A mower's front wheel is steered by a pinion of 19 teeth, module 1.25 and 20 degrees, 43.125 mm from the steering axis; the gear that it drives passes 3 Nm to the wheel, 6 at peak, and 40,000 are needed a year. Heights count from the top of the bearing that the gear stands on: the pinion's teeth run from -4 to 4, a fixed spigot 39 mm across fills the middle up to 0, and a fixed plate lies at 4.5, with a half-round hood of inner radius 14.1 above it, whose ends must stop a feature 3.4 mm wide on the gear at 95 degrees each way. The steel shaft, 14.97 mm across with flats 11.97 apart, must slide freely through the gear until its circlip, at 19, has fallen 5 mm, and a 6 x 2 mm magnet at radius 24.5 has to show straight ahead to a sensor above.

The centre distance and the pinion leave one answer: 50 teeth, 8 mm wide. At 6 Nm a tooth carries 6/0.03125 = 192 N, about 47 MPa at its root. PA6 with 30% glass stands that and runs quietly on a steel pinion.

The spigot is in the way, so the gear is shaped like a shallow cup: its web lies above the spigot and the toothed rim hangs round it. The hub is 14 mm long and ends where the circlip has to land.

The hub's bore is 15.1 mm with flats 12.1 apart. That play of 0.13 lets the shaft drop by the wheel's weight. The hole is moulded round and then broached, to hold this fit, and has a lead-in below.

On top, a lug 6 mm high reaches from the hub to radius 18.5 and meets the ends of the hood. The magnet sits flush in a pocket on the opposite side.

The part in CadQuery (millimetres):

```python
"""Steering gear. The top of the bearing that it stands on lies at z = 214 (TOWER_TOP). Its teeth hang round the tower's spigot, and the shaft slides in its hub. With a core, the gear as moulded: a round hole in place of the broached one."""

import math
import cadquery as cq


def polar(r, angle, x=0, y=0):
    return x + r * math.cos(math.radians(angle)), y + r * math.sin(math.radians(angle))


def lean(height, draft=1):
    return abs(height) * math.tan(math.radians(draft))


MAGNET_D = 6
BOND = 0.15
MODULE = 1.25
WHEEL_TEETH = 50
GEAR_Z = 210
GEAR_W = 8
GEAR_HUB_TOP, LUG_R, LUG_HALF = 228, 18.5, 1.7  # the lug is the steering's stop
GEAR_PLAY = 0.1  # in the gear's plastic hub, so that the shaft drops through it by the wheel's weight
TOWER_TOP = 214
STEER_SHAFT_D = 15
STEER_FLATS = 12
ZERO_U = -24.5


def Turned(profile):
    """A profile (r, z) revolved about z."""
    return cq.Workplane("XZ").polyline(profile).close().revolve(360, (0, 0), (0, 1))


def Post(d, z0, z1, draft=0.5):
    """A round post, d across at z0, that grows toward z1 by the draft."""
    return Turned([(0, z0), (d / 2, z0), (d / 2 + lean(z1 - z0, draft), z1), (0, z1)])


def Teeth(teeth, z0, z1, backlash):
    """An involute spur wheel of 20 degrees with a tooth on +x."""
    pitch = MODULE * teeth / 2
    base, root, tip = pitch * math.cos(math.radians(20)), pitch - 1.25 * MODULE, pitch + MODULE
    involute = lambda r: math.tan(math.acos(min(base / r, 1))) - math.acos(min(base / r, 1))
    half = lambda r: math.degrees((math.pi * MODULE / 2 - backlash) / (2 * pitch) + involute(pitch) - involute(r))
    at = lambda r, side, step: polar(r, step * 360 / teeth + side * half(r))
    middle = (2 * root + tip) / 3
    wheel = cq.Workplane("XY", origin=(0, 0, z0)).moveTo(*at(root, -1, 0))
    for k in range(teeth):
        wheel = (
            wheel.threePointArc(at(middle, -1, k), at(tip, -1, k))
            .threePointArc(at(tip, 0, k), at(tip, 1, k))
            .threePointArc(at(middle, 1, k), at(root, 1, k))
            .threePointArc(at(root, 0, k + 0.5), at(root, -1, k + 1))
        )
    return wheel.close().extrude(z1 - z0)


def Flats(d, across, z0, z1):
    """A round bar with two flats square to x."""
    plane = cq.Workplane("XY", origin=(0, 0, z0))
    return plane.circle(d / 2).extrude(z1 - z0).intersect(plane.rect(across, 2 * d).extrude(z1 - z0))


GEAR_BORE = (STEER_SHAFT_D + GEAR_PLAY, STEER_FLATS + GEAR_PLAY)
core = None

top = GEAR_Z + GEAR_W
gear = Teeth(WHEEL_TEETH, GEAR_Z, top, 0.15)
gear = gear.cut(Post(53.6, TOWER_TOP + 1, GEAR_Z - 1, 2))
gear = gear.union(
    Turned([(0, TOWER_TOP), (10, TOWER_TOP), (10.8, top - 3), (10.8, top), (10.5, GEAR_HUB_TOP), (0, GEAR_HUB_TOP)])
)

# the lug has its nominal size at the gear's top, and starts 1 below it
lug = (
    cq.Workplane("XY", origin=((9 + LUG_R) / 2, 0, top - 1))
    .rect(LUG_R - 9 + 2 * lean(1), 2 * LUG_HALF + 2 * lean(1))
    .extrude(7, taper=1)
)
gear = gear.union(lug)

# pocket for the magnet that marks straight ahead
gear = gear.cut(cq.Workplane("XY", origin=(ZERO_U, 0, top - 2)).circle((MAGNET_D + BOND) / 2).extrude(3))

if core:
    gear = gear.cut(Post(core, GEAR_HUB_TOP + 1, TOWER_TOP - 1, 0.6))
else:
    gear = gear.cut(Flats(*GEAR_BORE, TOWER_TOP - 1, GEAR_HUB_TOP + 1))

# lead-in for the shaft
r, flat, z0, z1 = GEAR_BORE[0] / 2, GEAR_BORE[1] / 2, TOWER_TOP - 1, TOWER_TOP + 1
lead_in = Turned([(0, z0), (r + 1, z0), (r, z1), (0, z1)]).intersect(
    cq.Workplane("XZ")
    .polyline([(-flat - 1, z0), (flat + 1, z0), (flat, z1), (-flat, z1)])
    .close()
    .extrude(2 * r, both=True)
)
gear = gear.cut(lead_in)

result = gear
```
